This rail hangs under a slide's table and gives one row of crossed rollers its outer track. The same piece must serve on either side of the slide. Take the row's centre line as datum, with "out" pointing away from the slide's middle.

- Rollers: eight, 6 mm across and 5.8 long, alternately at +45° and -45°. The worst one carries about 2.2 kN, at the end stops.
- The opposite rail's side is 0.75 mm inward of the datum, and 1.5 mm must stay open between the rails for the cage.
- Table: seat 10 mm above the datum, side wall 10.75 mm out on one side of the slide. On the other side the wall is 11.05 mm out, and three M5 set screws in it, 1 mm above the datum, press the rail in against the rollers. Four M3 screws come from above, 4.75 mm out, 20 mm apart.
- The body's top is 7 mm below the datum.
- A cage stop goes on each end, with an M3 screw 7.5 mm out at row height. The stops must be 74 mm apart.

Greased once, -20 to 60 °C. Yearly need: 3,000.

Rollers bearing on a line need a hard, straight track, so the rail is 100Cr6. It is milled soft from flat bar and tapped, then only the raceway is induction hardened. Seat, sides and vee are ground afterwards.

The vee is 90°, so each flank squarely meets the rollers of one slant. Its apex would lie 4.24 mm from the row's centre; a round-ended relief, 1.5 mm wide, runs to 4.4 mm and gives the grinding wheel room to run out.

The section is 10 x 16 mm. That fills the space from the cage gap to the nearer side wall and leaves 1 mm over the body; on the other side the set screws bridge the 0.3 mm left behind the rail. The length, 74 mm, puts the stops at their distance.

All holes are symmetrical about the middle of the length, so the rail turned end for end fits the other side. The end threads leave 1.6 mm of steel to the relief.

CAD program (OpenSCAD, mm):

```openscad
// Outer rail. Origin: the middle of the rail, at the height of the roller row; the raceway faces -y.

$fn = 96;
eps = 0.01;

THREAD = 3;  // M3
PITCH = 0.5;
TAP_DRILL = 2.5;
RUN_OUT = 2;  // pitches of drilled hole under a blind thread
POINT = 140;  // drill point
LEAD = 0.3;  // chamfer at the mouth of a hole
ROLLER_D = 6;
ROW_Y = 11.25;
ROW_Z = 40;
RAIL_GAP = 1.5;
VEE = ROLLER_D / 2 * sqrt(2);  // from the row's middle to the apex of a 90 degree vee
RELIEF_W = 1.5;  // round wheel relief in the root
RELIEF_DEEP = 4.4;  // from the row's middle
RAIL_CHAMFER = 0.4;
OUTER_L = 74;
OUTER_W = 10;
OUTER_H = 16;
OUTER_THREAD = 4.5;
OUTER_SCREW_Y = 16;
OUTER_SCREWS = 4;
OUTER_PITCH = 20;
OUTER_Y = ROW_Y + (RAIL_GAP + OUTER_W) / 2;
CHANNEL_Z = 50;
CAGE_STOP_REACH = 7.5;  // from its screw to its tip
CAGE_STOP_THREAD = 4.5;
CAGE_STOP_Y = ROW_Y + CAGE_STOP_REACH;

top = CHANNEL_Z - ROW_Z;

function point_length(d) = d / 2 / tan(POINT / 2);

function drilled_depth(deep) = deep + RUN_OUT * PITCH;

// A tapped hole down from z = 0, with a chamfered mouth and the drill's point.
module tapped(deep) {
    drilled = drilled_depth(deep);
    rotate_extrude()
        polygon([
            [0, eps],
            [THREAD / 2 + LEAD, eps],
            [THREAD / 2 + LEAD, 0],
            [THREAD / 2, -LEAD],
            [THREAD / 2, -deep],
            [TAP_DRILL / 2, -deep],
            [TAP_DRILL / 2, -drilled],
            [0, -drilled - point_length(TAP_DRILL)]
        ]);
}

// Extrudes a (y, z) section along x, to both sides of the origin.
module along_x(length) {
    rotate([90, 0, 90])
        linear_extrude(height = length, center = true)
            children();
}

module bar() {
    translate([0, top - OUTER_H / 2])
        hull() {
            square([OUTER_W - 2 * RAIL_CHAMFER, OUTER_H], center = true);
            square([OUTER_W, OUTER_H - 2 * RAIL_CHAMFER], center = true);
        }
}

// Section of the vee and its relief round a roller row at row_y, cut toward inward (+1 or -1 in y); z = 0 is the row's height.
module raceway(row_y, inward) {
    translate([row_y, 0]) {
        circle(r = VEE, $fn = 4);
        hull()
            for (y = [RELIEF_W / 2, RELIEF_DEEP - RELIEF_W / 2])
                translate([inward * y, 0])
                    circle(d = RELIEF_W);
    }
}

difference() {
    along_x(OUTER_L) bar();
    along_x(OUTER_L + 2 * eps) raceway(ROW_Y - OUTER_Y, 1);

    for (i = [0 : OUTER_SCREWS - 1])
        translate([(i - (OUTER_SCREWS - 1) / 2) * OUTER_PITCH, OUTER_SCREW_Y - OUTER_Y, top])
            tapped(OUTER_THREAD);

    for (way = [-1, 1])
        translate([way * OUTER_L / 2, CAGE_STOP_Y - OUTER_Y, 0])
            rotate([0, way * 90, 0])
                tapped(CAGE_STOP_THREAD);
}
```
